Water in this coil cools a diffusion pump's lower body, then goes to a condenser in front.

Heights are from the pump's foot.
- The body is 159 mm across up to 272 mm, then widens evenly to 250 mm at 428 mm. The coil lies on it.
- The body's cone goes on after the coil.
- Upper end: at the front, 428 mm up, it meets the next length of 10 × 1 mm tube. A liner of 7.94 mm fits inside both.
- Lower end: 46 mm left of the axis, 151 mm in front and 213 mm up, pointing forward and 12° to the right. A sleeve covers its last 6 mm.
- A side arm, 48 mm across, leaves the front at 170 mm.
- At the rear, a sensor pad 52 mm wide and 10 mm high is centred at 222 mm.
- 130 l/h at up to 5 bar.
- 300 a year.

The coil has to follow a body that changes width and still miss an arm and a pad. I bend it from one length of 10 × 1 mm stainless tube, about 5.8 m, so no joint lies between its ends.

It makes nine turns. The first starts at 202 mm, which leaves 3 mm above the side arm. On the straight body the pitch is 27 mm. That leaves 17 mm between pipes, and the 10 mm pad sits there with about 2 mm left at its tightest corner. On the cone the pitch is 25.4 mm.

The bend radius grows in quarter turns, from 84.5 to about 129 mm, so a bender can follow the cone in plain steps.

The tail swings toward the condenser in one 102° bend of 49 mm radius and ends in 8 mm of straight tube for the sleeve.

At 5 bar the wall sees 0.5 × 8/2 = 2 MPa. Water runs at 36 cm³/s ÷ 0.50 cm² = 0.7 m/s.

The part in CadQuery (millimetres):

```python
"""Lower coil, drawn upside down: the origin is the middle of the tail's free end, x runs into the tail and z points down."""

from itertools import accumulate, groupby
from math import hypot, radians, sin, sqrt
import cadquery as cq

WALL, BORE_R, BULGE_R = 2, 77.5, 123
BARREL_R = BORE_R + WALL
FLARE_Z = 272
BULGE_Z = 428
SHOULDER_Z = 497
CAN_Y = -160
CAN_R = 38
PIPE_D, PIPE_WALL, BRAZE = 10, 1, 0.05
LIE = PIPE_D / 2 + BRAZE  # from a wall to the middle of the pipe on it
COIL_Z, TAIL_ANGLE = 202, 12
PITCHES = [27] * 10 + [25.4] * 25 + [25] * 11 + [29] * 4  # by quarter turns: barrel, flare, bulge, shoulder
BUTT = 35  # the spiral is two lengths of stepped quarter turns, which meet at this one
CAN_PITCH = 40
STUB = 8


def advance(move):
    word, size, *bend = move
    if word == "FEED":
        return cq.Location((size, 0, 0))
    if word == "TURN":
        return cq.Location((0, 0, 0), (1, 0, 0), size)
    r, pitch = bend
    return cq.Location((0, r, pitch * size / 360), (0, 0, 1), size) * cq.Location((0, -r, 0))


def stations(moves):
    return list(accumulate(moves, lambda place, move: place * advance(move), initial=cq.Location()))


def coil_r(z):
    """From the axis to the middle of a pipe that lies on the body at height z."""
    slope, off = (BULGE_R - BORE_R) / (BULGE_Z - FLARE_Z), WALL + LIE
    on_flare = BORE_R + slope * (z - FLARE_Z) + off * hypot(1, slope)
    on_shoulder = BULGE_R + SHOULDER_Z - z + off * sqrt(2)
    return min(max(BORE_R + off, on_flare), BULGE_R + off, on_shoulder)


def windings(first, last):
    """Quarter turns that follow the body; each takes the mean radius of its two neighbours."""
    tops = accumulate(p / 4 for p in PITCHES)
    middles = [COIL_Z + top - p / 8 for top, p in zip(tops, PITCHES)]
    radii = [coil_r(z) for z in (COIL_Z, *middles, middles[-1] + PITCHES[-1] / 4)]
    quarters = [((a + b) / 2, p) for a, b, p in zip(radii, radii[2:], PITCHES)]
    return [("BEND", 90 * len(list(run)), r, p) for (r, p), run in groupby(quarters[first:last])]


COIL_R = BARREL_R + LIE
CAN_COIL_R = CAN_R + LIE
TAIL_R = (CAN_COIL_R - (CAN_Y + COIL_R) * sin(radians(TAIL_ANGLE))) / (1 + sin(radians(TAIL_ANGLE)))
TAIL = [("FEED", STUB), ("BEND", 90 + TAIL_ANGLE, TAIL_R, CAN_PITCH), ("TURN", 180)]
LOWER_COIL = [*TAIL, ("BEND", 90, COIL_R, 0), *windings(0, BUTT)]
ALONG = cq.Location((0, 0, 0), (0, 1, 0), 90)


def pipe_section(place):
    return cq.Workplane(cq.Plane(place * ALONG)).circle(PIPE_D / 2).circle(PIPE_D / 2 - PIPE_WALL)


def pipe_path(word, size, r=0, pitch=0):
    if word == "FEED":
        return cq.Edge.makeLine(cq.Vector(0, 0, 0), cq.Vector(size, 0, 0))
    if pitch:
        arc = cq.Wire.makeHelix(pitch, pitch * size / 360, r)
    else:
        arc = cq.Edge.makeCircle(r, angle1=0, angle2=size)
    return arc.moved(cq.Location((0, r, 0), (0, 0, 1), -90))


def make_pipe(moves):
    lengths = []
    for move, place in zip(moves, stations(moves)):
        if move[0] != "TURN":
            path = cq.Workplane(obj=pipe_path(*move).moved(place))
            length = pipe_section(place).sweep(path, isFrenet=True, combine=False, clean=False)
            lengths.append(length.solids().val())
    return cq.Workplane(obj=lengths[0].fuse(*lengths[1:], glue=True, tol=0.001))


result = make_pipe(LOWER_COIL)
```
